Each propeller of a small toy aircraft turns on a thin vertical shaft, driven by a gear wheel at its lower end. Heights are from the underside of that wheel's hub.

- Gear wheel: hub 3.4 mm long, bore 1.45 ±0.035 mm. It must not slip.
- Two bronze bushes, bore 1.5 mm, at 3.5–5.5 and 14.2–16.2 mm. The shaft goes in from below.
- Propeller seat: plastic, bore 1.35 ±0.035 mm, starting at 16.3 mm and 4.1 mm deep. It is pressed on last.
- Free room under the hub: 1.1 mm.
- Torque 2.4 mN m steady, 5 mN m in bursts, at up to 14,000 rpm.
- The propeller pulls upward with 0.32 N, which must end on the lower bush by way of the wheel's hub.
- Tooth force 0.9 N sideways, 1 mm above the datum.
- 400,000 a year.

A headed pin answers the upward pull. The 2.6 mm head, 0.6 mm thick, sits under the wheel's hub and pushes it against the lower bush, so the pull doesn't depend on the wheel's press fit.

At 400,000 a year the shaft is cold-headed from boron steel wire, with rolled knurls, which wastes little metal. It is then hardened, ground on the journal and nickel plated.

- Wheel end: 1.5 mm +0.045/0 over the knurl, up to 3.1 mm. It grips the wheel by at least 0.015 mm and stops short of the lower bush.
- Journal: 1.46 mm, which gives 0.04 mm of play in the bushes.
- Tip: 1.4 mm +0.045/0 over its knurl, so it passes the bushes and still grips the seat by at least 0.015 mm. It ends at 20 mm with a lead-in.

Strength isn't the limit. The tooth force bends the journal with 0.9 x 3.5 = 3.2 N mm over a section modulus of 0.31 mm³, about 10 N/mm².

The part in FreeCAD (millimetres):

```python
"""Rotor shaft."""

import FreeCAD as App
import Part
from FreeCAD import Vector

LEAD = 0.3  # length of the lead-in at the tip
TUBE_TOP = 20.0
SHAFT_D, SHAFT_PLAY, SHAFT_TIP_D = 1.5, 0.04, 1.4
SHAFT_Z, SHAFT_TOP, SHAFT_HEAD = 3.8, 23.8, (2.6, 0.6)
END_PLAY = 0.1
WHEEL_HUB_L = 3.4
SEAT_Z = TUBE_TOP + END_PLAY


def shaft_profile():
    """(radius, z) from the head to the tip: knurled seat for the wheel, journal, knurled tip for the propeller seat."""
    (head, thick), journal, step, end = SHAFT_HEAD, (SHAFT_D - SHAFT_PLAY) / 2, SEAT_Z - SHAFT_Z, SHAFT_TOP - SHAFT_Z
    return [(0, -thick), (head / 2 - 0.2, -thick), (head / 2, 0.2 - thick), (head / 2, 0), (SHAFT_D / 2, 0), (SHAFT_D / 2, WHEEL_HUB_L - 0.3), (journal, WHEEL_HUB_L - 0.2),
            (journal, step), (SHAFT_TIP_D / 2, step + 0.1), (SHAFT_TIP_D / 2, end - LEAD), (SHAFT_TIP_D / 2 - 0.15, end), (0, end)]


def make_rotor_shaft():
    points = [Vector(r, 0, z) for r, z in shaft_profile()]
    profile = Part.Face(Part.makePolygon(points + points[:1]))
    return profile.revolve(Vector(0, 0, 0), Vector(0, 0, 1), 360)


result = make_rotor_shaft()
Part.show(result)
```
